- Carries a small toggle latch on the outside of a folding platform's side tube. Heights are from the tube's mid-height.
- The tube's outer face is flat from -17 to +17 mm.
- The latch base is 10 mm wide and spans -16 to +14. Two M3 screws come from inside the tube into the base, at 0 and -12.
- The hook that the latch catches is mounted on a face 3.5 mm further out than the tube's. The two should lie within 1 mm of each other, so that the latch pulls straight.
- Load: under 50 N, from the folded platform's weight.
- Rain and road grit. 1,000 a year.

A flat spacer is enough. Standard 3 mm sheet brings the latch to within 0.5 mm of the hook's face, so nothing needs machining to thickness.

The pad is 34 mm high, which uses all of the tube's flat and stops short of its rounded corners. It is 24 mm wide, so the 10 mm base has 7 mm of support on each side. Two 3.4 mm holes pass the M3 screws, which clamp tube, pad and latch together.

5052 sheet resists weather and the load is slight. Laser cutting makes outline and holes in one step, with 2 mm corner radii, and powder coating finishes it.

The model, in build123d:

```python
"""Latch pad. x runs up from the latch lever's pivot, 11 mm above the tube's mid-height; z runs outward from the tube's face."""

from build123d import *

CORNER = 3
CLEAR = {2.5: 2.9, 3: 3.4, 4: 4.5, 5: 5.5, 6: 6.6, 8: 9, 10: 11, 12: 13}  # clearance holes
DECK_Z0 = 110
DECK_H = 40
DECK_MID = DECK_Z0 + DECK_H / 2
LATCH_Z = 141
LATCH_PAD_T = 3
LATCH_SCREWS = (-11, -23)

with BuildPart() as pad:
    with BuildSketch():
        with Locations((DECK_MID - LATCH_Z, 0)):
            RectangleRounded(DECK_H - 2 * CORNER, 24, 2)
        with Locations(*[(z, 0) for z in LATCH_SCREWS]):
            Circle(CLEAR[3] / 2, mode=Mode.SUBTRACT)
    extrude(amount=LATCH_PAD_T)

result = pad.part
```
